We need the middle layer of a micro servo's case, clamped between a moulded cap and a moulded gear deck whose faces are 9.9 mm apart. Its outside continues theirs: 22.8 by 12 mm, corners 0.6.

Take the output axis as origin, 6 mm from one end, y toward the other. Around the axis, a board of radius 4.85, straight-sided to y 5.85, and a locating rim of radius 4.95 round the potentiometer must pass. The deck's boss for a gear pin, 2.6 mm across at y 5.7, reaches 2.5 mm down into this layer. The motor stands at y 11.25: round, 10 mm across, with two flats 8 mm apart facing the ends. It fills the full height and gives off about 0.5 W while the servo holds a load, which this part should carry away. Four 1.2 mm screws run through at x ±4.6, y −4.6 and 15.4. Yearly need: 5,000.

Everything that passes through this layer is prismatic, so one section serves the full height. I extrude it in 6063, saw it, face both ends to 9.9 mm and drill the screw holes. The aluminium takes the motor's heat and spreads it round the whole ring, which plastic would not.

The motor's pocket follows its shape with 0.1 mm of gap, leaving 0.9 mm of wall at each side. The board's room is a half round of radius 5 with straight sides to y 6. The locating rim has only 0.05 mm a side in it, and the usual tolerance of a precision profile, about ±0.15 mm, could leave the room too narrow, so its 10 mm width must be ordered to ±0.05 mm. Between the two rooms stand two horns, 1.15 mm thick, which close round the motor's flat. A 4.8 mm opening between them joins the rooms, so the die has one core instead of two. It also lets the deck's boss through, with 1.1 mm to spare at each side. Inner corners there have a 0.4 mm radius.

The screw holes are 1.4 mm. The tightest wall, about 0.4 mm, lies between a screw and the motor's pocket. The finish is orange anodising.

The part in FreeCAD (millimetres):

```python
"""Middle case."""

import math

import FreeCAD as App
import Part
from FreeCAD import Vector

CASE_L, CASE_W, CASE_R = 22.8, 12, 0.6
WALL = 1
NEAR = -CASE_W / 2  # lead end
FAR = NEAR + CASE_L  # motor end
ROOM_R = CASE_W / 2 - WALL
CASE_H = 9.9  # from the cap's face to the deck's
MODULE = 0.3
PINION = (7, 0.55)
FIRST_WHEEL = (30, -PINION[1])
WHEEL = (31, -PINION[1])
IDLER_Y = MODULE * (PINION[0] + WHEEL[0]) / 2
MOTOR_Y = IDLER_Y + MODULE * (PINION[0] + FIRST_WHEEL[0]) / 2
SCREW_IN = 1.4
SCREW_X = CASE_W / 2 - SCREW_IN
SCREWS = [(x, y) for y in (NEAR + SCREW_IN, FAR - SCREW_IN) for x in (-SCREW_X, SCREW_X)]
SCREW_CLEAR = 1.4
HORN_Y, HORN_X, HORN_R = 6, 2.4, 0.4  # two horns close round the motor
MOTOR_GAP = 0.1
MOTOR_D = 10
MOTOR_FLATS = 8


def upright_edges(shape):
    return [e for e in shape.Edges if e.BoundBox.ZLength > CASE_H / 2]


def case_outline(length=CASE_L, radius=CASE_R):
    block = Part.makeBox(CASE_W, length, CASE_H, Vector(-CASE_W / 2, NEAR, 0))
    return block.makeFillet(radius, upright_edges(block))


def d_outline(r, end):
    """A half round about the output, with straight sides up to y = end."""
    arc = Part.Arc(Vector(-r, 0, 0), Vector(0, -r, 0), Vector(r, 0, 0)).toShape()
    sides = Part.makePolygon([Vector(r, 0, 0), Vector(r, end, 0), Vector(-r, end, 0), Vector(-r, 0, 0)])
    return Part.Face(Part.Wire([arc] + sides.Edges))


def motor_outline(gap=0):
    r = MOTOR_D / 2 + gap
    y = MOTOR_FLATS / 2 + gap
    x = math.sqrt(r**2 - y**2)
    return Part.Face(Part.Wire([
        Part.Arc(Vector(x, -y, 0), Vector(r, 0, 0), Vector(x, y, 0)).toShape(),
        Part.LineSegment(Vector(x, y, 0), Vector(-x, y, 0)).toShape(),
        Part.Arc(Vector(-x, y, 0), Vector(-r, 0, 0), Vector(-x, -y, 0)).toShape(),
        Part.LineSegment(Vector(-x, -y, 0), Vector(x, -y, 0)).toShape(),
    ]))


def case_room():
    """The bore of the extrusion: the room for board and potentiometer, and the motor's pocket."""
    up = Vector(0, 0, CASE_H)
    room = d_outline(ROOM_R, HORN_Y).extrude(up)
    motor = motor_outline(MOTOR_GAP).translated(Vector(0, MOTOR_Y, 0)).extrude(up)
    neck = Part.makeBox(2 * HORN_X, 2, CASE_H, Vector(-HORN_X, HORN_Y, 0))
    room = room.multiFuse([neck, motor]).removeSplitter()
    corners = [e for e in upright_edges(room) if e.CenterOfMass.y > HORN_Y - 0.1]
    return room.makeFillet(HORN_R, corners)


case = case_outline().cut(case_room())
for x, y in SCREWS:
    case = case.cut(Part.makeCylinder(SCREW_CLEAR / 2, CASE_H, Vector(x, y, 0)))

result = case
Part.show(result)
```
